At the tail of a long-range quadcopter an antenna must stand clear behind the body and survive crashes. Two round posts, 5 mm across and 25 mm high, stand between the bottom and top plates, 26.4 mm apart; the top plate ends 3.7 mm behind their centres. The antenna has a cap 17 mm across and 19 long on a 5 mm stem 15 mm long, from which two thin cables run forward to a transmitter between the plates. It works best upright, and the craft cruises with its nose 20 to 25 degrees down. Measured from midway between the posts, the rear propellers sweep 89 mm round points 109.5 mm to each side and 47.5 mm aft. The maker sells 500 craft a year.

A rigid bracket would pass a crash on to the antenna, so I mould the mount in TPU, which bends and springs back. It also grips by its own stretch and needs no screws.

Two sleeves with 4.8 mm bores stretch over the 5 mm posts. They are 25 mm long, the full height between the plates, so they can't slide. The walls are 1.5 mm, and thicker over the top 8 mm, where a bridge joins them and carries the neck.

The neck leans 23 degrees aft, which brings the antenna upright in cruise. It widens into a cup 20.4 mm across, which passes the propellers with more than 10 mm to spare. The cup's 16.7 mm bore holds the 17 mm cap over 10 mm of its length, with a lead-in at the mouth. A 5.4 mm hole below takes the stem and lets the cables out at the bottom.

The cup is moulded along its own axis with a side core; the post bores lean against that core, so they are drilled.

The part in FreeCAD (millimetres):

```python
"""Antenna mount. y points to the nose and z up; midway between the posts is x = 0, y = -77, and they stand from z = 14 to z = 39."""

import math

import FreeCAD as App
import Part
from FreeCAD import Vector

SKID_H = 5
ARM_T = 6
BOTTOM_T = 3
STANDOFF_L = 25
ARM_TOP = SKID_H + ARM_T
DECK = ARM_TOP + BOTTOM_T
ROOF = DECK + STANDOFF_L
END_X = 13.2
TAIL_Y = -77
SLEEVE_BORE = 4.8  # stretched over the standoff
ANTENNA_FOOT = (-88.5, 30.5)
ANTENNA_LEAN = 23
ANTENNA_D, ANTENNA_STEM = 17, 5
ANTENNA_SEAT = 16
ANTENNA_GRIP = 0.3  # the cup is stretched over the cap
CUP_D, CUP_TOP = 20.4, 26.5
NECK_D, NECK_TOP = 9, 9.5
SLEEVE_D, BAND_D = 7.8, 8.4
BRIDGE_H = 8


def rounded(corners):
    """A face through corners (x, y, radius)."""
    points = [Vector(x, y, 0) for x, y, _ in corners]
    bends = []
    for i, (x, y, radius) in enumerate(corners):
        p = points[i]
        if not radius:
            bends.append((p, None, p))
            continue
        a = (points[i - 1] - p).normalize()
        b = (points[(i + 1) % len(points)] - p).normalize()
        half = a.getAngle(b) / 2
        setback = radius / math.tan(half)
        middle = p + (a + b).normalize() * (radius / math.sin(half) - radius)
        bends.append((p + a * setback, middle, p + b * setback))
    edges = []
    for i, (start, middle, end) in enumerate(bends):
        edges.append(Part.LineSegment(bends[i - 1][2], start).toShape())
        if middle is not None:
            edges.append(Part.Arc(start, middle, end).toShape())
    return Part.Face(Part.Wire(edges))


def section(points):
    """Half a section (radius, z), to be revolved about z."""
    corners = [Vector(r, 0, z) for r, z in points]
    return Part.Face(Part.makePolygon(corners + corners[:1]))


ANTENNA_AT = App.Placement(Vector(0, *ANTENNA_FOOT), App.Rotation(Vector(1, 0, 0), ANTENNA_LEAN))


def antenna_socket(top):
    """Half the section of the room for the antenna, with a lead-in, drawn on up to top."""
    stem, grip = ANTENNA_STEM / 2 + 0.2, (ANTENNA_D - ANTENNA_GRIP) / 2
    return section([(0, -4), (stem, -4), (stem, ANTENNA_SEAT), (grip, ANTENNA_SEAT), (grip, CUP_TOP - 0.5), (grip + 0.5, CUP_TOP), (grip + 0.5, top), (0, top)])


def turned(face):
    """The half section revolved about z and set at the antenna."""
    solid = face.revolve(Vector(0, 0, 0), Vector(0, 0, 1), 360)
    return solid.transformed(ANTENNA_AT.toMatrix())


def posts(diameter, height):
    """A cylinder at each standoff, from the roof down."""
    return [Part.makeCylinder(diameter / 2, height, Vector(x, TAIL_Y, ROOF - height)) for x in (END_X, -END_X)]


bored = True

bridge = [(-4, -91.5, 2), (4, -91.5, 2), (END_X + 2, TAIL_Y - 3, 0), (END_X - 2, TAIL_Y + 2.5, 0), (0, TAIL_Y - 4, 10), (2 - END_X, TAIL_Y + 2.5, 0), (-END_X - 2, TAIL_Y - 3, 0)]
cup = [(0, 0, 0), (NECK_D / 2, 0, 0.8), (NECK_D / 2, NECK_TOP, 1), (CUP_D / 2, ANTENNA_SEAT - 2, 4), (CUP_D / 2, CUP_TOP, 0.6), (0, CUP_TOP, 0)]

web = rounded(bridge).extrude(Vector(0, 0, BRIDGE_H)).translated(Vector(0, 0, ROOF - BRIDGE_H))
cup_face = rounded(cup).rotated(Vector(0, 0, 0), Vector(1, 0, 0), 90)

mount = web.multiFuse(posts(SLEEVE_D, STANDOFF_L) + posts(BAND_D, BRIDGE_H)).removeSplitter()
mount = mount.fuse(turned(cup_face)).removeSplitter()
mount = mount.cut(turned(antenna_socket(CUP_TOP + 1)))
if bored:
    for bore in posts(SLEEVE_BORE, STANDOFF_L):
        mount = mount.cut(bore)

result = mount.removeSplitter()
Part.show(result)
```
